- What it does: closes the free end of a sprue picker's beam, ties its two rails together and supports two guide shafts.
- Datum: midway between the shafts, x sideways, z up; the rails end in one plane.
- Guide shafts: 16 mm diameter, at x ±72, z 0. They stand 5 mm out of the rails' end plane.
- Rails: 56 mm high, from x ±95 to ±120.5, with M5 threads at x ±101, z ±19.
- An air cylinder of 28 mm diameter, axis at x 0, z 9, has fittings on its top. When the arm is set far out, its tail passes through this plane.
- Each shaft presses up or down with up to 170 N.
- Hands touch this end during setting.
- Quantity: 400 a year.

The plate must keep the shafts parallel and let a cylinder through its middle. It is milled from 12 mm 6061-T6 plate, with outline and shaft seats cut from one side in one set-up, so the 144 mm between the seats doesn't depend on reclamping.

The seats are 16 mm bores, 6 mm deep. The shafts enter 5 mm, so they never bottom and the rails alone set the plate's position. Less the chamfers, 4 mm bears, and the pressure is low: 170 N / (16 × 4 mm²) = 2.7 MPa.

A notch 50 mm wide is open at the top, because the cylinder's fittings stand up and would catch on a closed hole. Its floor lies at z −10, which leaves 5 mm under the cylinder and a bridge 18 mm high below. Corners of 14 mm radius ease the step into that bridge.

The outer contour follows the rails, so no edge stands proud. Hands touch this end during setting, and milling alone would leave its edges sharp, so the whole outline, notch included, has a 0.5 mm chamfer on both faces. Four screw heads sink 5 mm into counterbores and end flush.

The model, in CadQuery:

```python
"""End plate."""

import cadquery as cq

CLEAR = {3: 3.4, 4: 4.5, 5: 5.5, 6: 6.6, 8: 9, 10: 11}
LEAD = 0.5  # lead-in on seats and shaft ends


def both_sides(half):
    """An outline from its right half."""
    return half + [(-p[0], *p[1:]) for p in half[::-1]]


BEAM_HALF = 95
BEAM_H = 56
KICK_X = 72
KICK_D = 16
RAIL_W = 25
RAIL_SHOULDER, RAIL_CHEEK = (17, BEAM_H / 2), (23.5, 14)
RAIL_HALF = [(0, BEAM_H / 2, 1), (*RAIL_SHOULDER, 3), (*RAIL_CHEEK, 6), (RAIL_W + 1, 0, 30)]
RAIL_OUTLINE = RAIL_HALF + [(x, -z, r) for x, z, r in RAIL_HALF[-2::-1]]
RAIL_PORTS = [(6, -19), (6, 19)]
PLATE_T, PLATE_SUNK, NOTCH_HALF, NOTCH_Z = 12, 6, 25, -10
PLATE_EDGE = 0.5  # chamfer round the outline and notch, which hands touch
PLATE_SCREWS = [(side * (BEAM_HALF + x), z) for side in (-1, 1) for x, z in RAIL_PORTS]

flank = [(BEAM_HALF + x, z, r) for x, z, r in RAIL_OUTLINE[-2:0:-1]]
outline = both_sides([*flank, (NOTCH_HALF, BEAM_H / 2, 3), (NOTCH_HALF, NOTCH_Z, 14)])

plate = cq.Workplane("XZ").polyline([(x, z) for x, z, _ in outline]).close().extrude(PLATE_T)
for x, z, r in outline:
    corner = cq.selectors.NearestToPointSelector((x, -PLATE_T / 2, z))
    plate = plate.edges("|Y").edges(corner).fillet(r)
plate = plate.faces("<Y or >Y").edges().chamfer(PLATE_EDGE)

# Kick seats in the rear face, with a lead-in
seats = cq.Workplane("XZ").pushPoints([(-KICK_X, 0), (KICK_X, 0)]).circle(KICK_D / 2).extrude(PLATE_SUNK)
plate = plate.cut(seats)
plate = (
    plate.faces(">Y")
    .edges("%CIRCLE")
    .filter(lambda e: abs(e.radius() - KICK_D / 2) < 1e-4)
    .chamfer(LEAD)
)

# Screws, sunk from the front
result = (
    cq.Workplane("XZ", origin=(0, -PLATE_T, 0))
    .add(plate.val())
    .pushPoints(PLATE_SCREWS)
    .cboreHole(CLEAR[5], 9.5, 5)
)
```
